- Job: gives the open end of a folded sheet-steel console something to screw its end cover to. One at each end, 600 a year.
- Datum: x forward from the front plate of the machine's base, z up from the console's underside.
- Console sheet: 2 mm steel. Its outer face runs through (1, 0), (38, 0), (38, 48), (58, 58), (58, 83.3), (10, 111) and (1, 111). Inside bend radius is 6 mm at the upper bends and 2 mm at the lower front corner.
- The end cover is a flat plate under 0.1 kg. It lies against the sheet's cut edge and is held by M3 screws, which are taken out for service.
- Load: the cover and knocks by hand.
- The console is painted as one piece after this part is in. Indoor use, glue drips.

The cover needs threads at the very end of a 2 mm sheet, and that edge is too thin to tap. I fill the end with a flat rib, laser-cut from 3 mm DC01, the same kind of steel as the console, so it can be welded in and powder-coated with it.

Its outline follows the sheet's inside face from the underside round the nose to the top. The rib then finds its own place for welding and holds the folded section to shape. It sits flush with the sheet's end, so the cover bears on both.

Three M3 threads are tapped straight into it: near the top at (11, 104.5), in the nose at (52, 72.5) and in the lower front corner at (32, 6). So the cover is held at the top, at the nose and at the bottom. At 0.5 mm pitch, 3 mm gives six turns, enough for a light cover, and no nuts are needed. The threads must be plugged while the console is powder-coated, as a coat of powder in an M3 thread keeps the screw out.

The model, in build123d:

```python
"""Console rib. Welded into each end of the console for the end cover's screws.

x runs forward from the rear face of the base's front plate, which is 10 thick, so it reads 10 more than the brief's x; y is the brief's z, and z runs through the rib's thickness.
"""

import math
from build123d import *

UP = (0, 0, 1)
CUT = Mode.SUBTRACT
PLATE = 10
SIDE_L = 500
SIDE_END = PLATE + SIDE_L
DECK_Z = 135
DECK_T = 2
SLOPE_X, SLOPE_ANGLE, NOSE_X, APRON_X, APRON_Z = 530, 30, 578, 558, 24
NOSE_R = 6
CONSOLE = [(SLOPE_X, DECK_Z, NOSE_R), (NOSE_X, DECK_Z - (NOSE_X - SLOPE_X) * math.tan(math.radians(SLOPE_ANGLE)), NOSE_R), (NOSE_X, 82, NOSE_R), (APRON_X, 72, NOSE_R), (APRON_X, APRON_Z)]
RIB_T = 3
RIB_SCREWS = [(531, 128.5), (572, 96.5), (552, 30)]


def on(point, way=UP, x=None):
    """A place at a point, with its z along a way."""
    return Location(Plane(origin=point, x_dir=x, z_dir=way))


def shifted(corners, dx, dy):
    return [(x + dx, y + dy, *r) for x, y, *r in corners]


def rod(points, way, d, length, mode=Mode.ADD):
    with Locations(*[on(p, way) for p in points]):
        Cylinder(d / 2, length, align=(Align.CENTER, Align.CENTER, Align.MIN), mode=mode)


def drill(points, way, d, depth):
    rod(points, way, d, depth, CUT)


def outline(corners):
    """A sketch through corners (x, y) or (x, y, radius)."""
    with BuildSketch() as shape:
        Polygon(*[c[:2] for c in corners], align=None)
        for r in sorted({c[2] for c in corners if len(c) > 2 and c[2]}):
            fillet([v for v in shape.vertices() if any(tuple(c[2:]) == (r,) and math.dist(c[:2], (v.X, v.Y)) < 1e-4 for c in corners)], r)
    return shape.sketch


def prism(plane, corners, length, voids=(), mode=Mode.ADD):
    with BuildSketch(plane) as section:
        add(outline(corners))
        for void in voids:
            add(outline(void), mode=CUT)
    extrude(section.sketch, amount=length, dir=plane.z_dir, mode=mode)


def beside(line, gap):
    """The line that runs a gap to the left of this one."""
    normals = [Vector(a[1] - b[1], b[0] - a[0]).normalized() for a, b in zip(line, line[1:])]
    mitres = [(m + n) * (gap / (1 + m.dot(n))) for m, n in zip([normals[0], *normals], [*normals, normals[-1]])]
    return [(x + m.X, y + m.Y) for (x, y), m in zip(line, mitres)]


def folded(corners, t):
    """The section of a sheet that lies to the left of a line through (x, y) or (x, y, inside radius); the usual radius is its thickness."""
    line, radii = [c[:2] for c in corners], [(*c, t)[2] for c in corners[1:-1]]
    left = [(b[0] - a[0]) * (c[1] - b[1]) > (b[1] - a[1]) * (c[0] - b[0]) for a, b, c in zip(line, line[1:], line[2:])]
    near = [(*p, r) for p, r in zip(line, [0, *[r + t if turn else r for r, turn in zip(radii, left)], 0])]
    far = [(*p, r) for p, r in zip(beside(line, t), [0, *[r if turn else r + t for r, turn in zip(radii, left)], 0])]
    return near + far[::-1]


start = SIDE_END + PLATE + 1
corners = folded([(start, APRON_Z), *CONSOLE[::-1], (start, DECK_Z)], DECK_T)[len(CONSOLE) + 2:]
with BuildPart() as rib:
    prism(Plane.XY, shifted(corners, -SIDE_END, -APRON_Z), RIB_T)
    drill([(x - SIDE_END, z - APRON_Z, 0) for x, z in RIB_SCREWS], UP, 3, RIB_T)

result = rib.part
```
